The optical unit of a laboratory detector, under 3 kg, lies unbolted in a steel case between two cushions. They keep fan vibration and the bending of the case away from it. This is the upper cushion.

Datum in mm: x from the case's middle, y back from its front wall, depth down from the case lid.

- Unit's lid, 2 mm thick, top 17.5 mm down, corners R5: (-60,1.3) (88,1.3) (88,108) (4,108) (4,192) (-63,194) (-145,137) (-143,84) (-60,84).
- Screw heads on it, 5.6 mm wide, 2.4 mm high: (4,6) (82,6) (82,103) (4,103) (-55,6) (-55,53) (-1,187) (-61,190) (-141,134.5) (-138,89).
- Hold the unit down without rattle; the lower cushion stops it sideways. This one must stay in place.
- Case walls at x ±154; rear flange at y 348.9.
- The case lid's M3 screws reach in through the side walls to x ±150 at y 34 and 304, their middles 8.5 mm down.
- A fan blows inward from x -129, y 219 to 279, starting 18.5 mm down.
- An earth stud reaches in to x 143 at y 29, 22.5 mm down.
- The lamp starts 25.5 mm down.
- 4 to 55 °C; 1,500 a year.

The cushion has to fill a shallow space, press lightly and grip an irregular outline. Expanded polypropylene beads, moulded in a shut tool, do this in one light piece with 1° of draft.

The block is 23.5 mm thick. Over the unit's lid a pocket leaves 18 mm of foam in a gap of 17.5 mm, so closing the case presses it by 0.5 mm. The pocket is 5.5 mm deep, so except at the front and at x 88 it also surrounds the unit's edge, with about 0.1 mm of play at the lid. The steps in the outline key the block to the unit, so it cannot slide off sideways. Ten round pockets, 3.5 mm deeper, clear the 2.4 mm screw heads, which would otherwise be pressed 2.9 mm into the foam.

A narrower tail runs back to 1.4 mm from the rear flange, so the block cannot slide back. The tail's left edge stays 6 mm from the fan's outlet, and the right edge of the whole block ends 20 mm short of the earth stud.

The left edge has a recess for the front lid screw at y 34, 2 mm deep and 8 mm wide at the top, through the block's full thickness. A plain edge would lie at x -150.65 at the screw's height, so the tip would run 0.65 mm into the foam; the recess leaves it 1.35 mm clear. Its sides have the same 1° of draft and widen downwards, so the block still leaves the tool.

The part in FreeCAD (millimetres):

```python
"""Upper foam, as it lies in the case: x from the case's middle, y back with the front wall at 76, z up with the case lid at 136.5."""

import math

import FreeCAD as App
import Part
from FreeCAD import Vector

HEIGHT = 140
WALL, DRAFT = 2.5, 1
SHEET = 1
CASE_Y = (75, 427)
CASE_Z = (6, HEIGHT - WALL)
FOAM_X = 152.8
FOAM_Y = (76.2, 284)
FOAM_Z = (50, 113)
FOAM_BACK = CASE_Y[1] - SHEET - 1.5
FOAM_TAIL_X = FOAM_X - 30
RECESS_Y, RECESS_W, RECESS_D = 110, 8, 2  # in the left edge, at the case lid's front screw
BODY_Z = (38, 117)
LID_T = 2
BODY_PLAN = ((-60, 73), (92, 73), (92, 184), (4, 184), (4, 268), (-63, 270), (-145, 213), (-143, 160), (-60, 160))
EXCITATION_ROOM = ((4, 82), (82, 82), (82, 179), (4, 179))
SAMPLE_ROOM = ((-55, 82), (-1, 82), (-1, 124), (-55, 124))
EMISSION_ROOM = ((-55, 129), (-1, 129), (-1, 263), (-60, 263), (-138, 209), (-138, 165), (-55, 165))
BODY_SCREWS = (*EXCITATION_ROOM, SAMPLE_ROOM[0], EMISSION_ROOM[0], EMISSION_ROOM[2], (-61, 266), (-141, 210.5), EMISSION_ROOM[5])


def outline(points, r, z, grow=0):
    """A counterclockwise polygon with corners rounded to r, then offset outwards by grow."""
    corners = [Vector(x, y, z) for x, y in points]
    arcs = []
    for i, p in enumerate(corners):
        u = (p - corners[i - 1]).normalize()
        v = (corners[(i + 1) % len(corners)] - p).normalize()
        n1, n2 = Vector(u.y, -u.x, 0), Vector(v.y, -v.x, 0)
        side = 1 if u.cross(v).z > 0 else -1  # -1 at an inside corner
        centre = p - (n1 + n2) * (side * r / (1 + n1.dot(n2)))
        reach = side * r + grow
        middle = (n1 + n2).normalize()
        arcs.append((centre + n1 * reach, centre + middle * reach, centre + n2 * reach))
    edges = []
    for i, arc in enumerate(arcs):
        edges.append(Part.Arc(*arc).toShape())
        edges.append(Part.LineSegment(arc[2], arcs[(i + 1) % len(arcs)][0]).toShape())
    return Part.Wire(edges)


def prism(points, r, z, depth, draft=0, grow=0):
    """A rounded outline extruded from a level, narrowing by the draft."""
    inset = abs(depth) * math.tan(math.radians(draft))
    return Part.makeLoft([outline(points, r, z, grow), outline(points, r, z + depth, grow - inset)], True, True)


def foam_plan(x, tail, back):
    """A block round the optical unit, and a narrower part that runs on to the rear of the case."""
    return [(x[0], FOAM_Y[0]), (x[1], FOAM_Y[0]), (x[1], back), (tail, back), (tail, FOAM_Y[1]), (x[0], FOAM_Y[1])]


under, lid = FOAM_Z[1], BODY_Z[1] + LID_T
plan = foam_plan((2 - FOAM_X, FOAM_TAIL_X), -FOAM_TAIL_X, FOAM_BACK - SHEET)
foam = prism(plan, 4, CASE_Z[1] - SHEET, under + SHEET - CASE_Z[1], DRAFT)

x, near, far = plan[0][0] + RECESS_D, RECESS_Y - RECESS_W / 2, RECESS_Y + RECESS_W / 2
recess = [(x - 10, near), (x, near), (x, far), (x - 10, far)]
foam = foam.cut(prism(recess, 1, CASE_Z[1] - SHEET, under + SHEET - CASE_Z[1], -DRAFT))  # widens downwards, to leave the tool

pocket = prism(BODY_PLAN, 5, under, lid - 0.5 - under, DRAFT, grow=0.2)
foam = foam.cut(pocket)  # presses 0.5 on the optical lid

depth = lid + 3 - under
tip = 8 / 2 - depth * math.tan(math.radians(DRAFT))
screws = [Part.makeCone(8 / 2, tip, depth, Vector(x, y, under)) for x, y in BODY_SCREWS]
foam = foam.cut(screws)

result = foam
Part.show(result)
```
